A cart on rails must trip an inductive limit switch near either end of its track and keep it tripped until it stops. You are designing the target that it carries.

The switches lie on the beam, 6 mm high, with a 3 mm rated range on steel. Each sensing point is 68 mm inside the end support's face. The switch must trip with the cart's middle 113 mm from that face. The cart meets its buffer at 63 mm and can press on to 50.5 mm.

The cart's nose is 46 mm long. Above the switches it has a lengthwise groove, 3.3 mm wide, whose roof is 15 mm above the beam. Two M3 screws cross the groove 19 mm either side of the middle, 11.25 mm up, and have to find their thread in the target. One target serves both ends. Twenty a year.

To trip at 113 mm over a point at 68 mm, the target must reach 45 mm from the cart's middle, and the same the other way: 90 mm in all. With the buffer fully pressed, it still covers the sensing point.

The material has to be steel. Aluminium would cut the 3 mm range to roughly 1.2 mm, less than the 1.5 mm gap that I leave above the switch. S235 sheet, 3.04 mm thick, slides into the groove and gives the M3 screws six turns of thread.

The blade stands on edge, 7.5 mm high, from the gap up to the groove's roof. It is laser cut with rounded corners, then drilled, tapped and blackened. Two plain 3 mm holes lie near its ends.

Its lower edge is only 3 mm wide, which shortens the switching distance, so the gap has to be proved on the first rig.

The model, in CadQuery:

```python
"""Switch flag. Steel blade that keeps a limit sensor tripped from 50 mm before the buffer to the end; its y is the height above the beam."""

import cadquery as cq

SENSOR_H = 6
FLAG_T = 3.04
FLAG_L = 90
FLAG_TOP = 15
FLAG_HOLE_D = 3
FLAG_HOLE_X = 38
FLAG_BOTTOM = SENSOR_H + 1.5
FACE_SCREW_X = 19
FLAG_SCREW_Z = (FLAG_BOTTOM + FLAG_TOP) / 2
SIDES = (-1, 1)

flag = (
    cq.Workplane("XY", origin=(0, FLAG_SCREW_Z, 0))
    .rect(FLAG_L, FLAG_TOP - FLAG_BOTTOM)
    .extrude(FLAG_T)
    .edges("|Z")
    .fillet(2)
)
flag = (
    flag.faces(">Z")
    .workplane(origin=(0, FLAG_SCREW_Z, FLAG_T))
    .pushPoints([(s * FACE_SCREW_X, 0) for s in SIDES])
    .hole(2 * 1.5)
    .faces(">Z")
    .workplane(origin=(0, FLAG_SCREW_Z, FLAG_T))
    .pushPoints([(s * FLAG_HOLE_X, 0) for s in SIDES])
    .hole(FLAG_HOLE_D)
)

result = flag
```
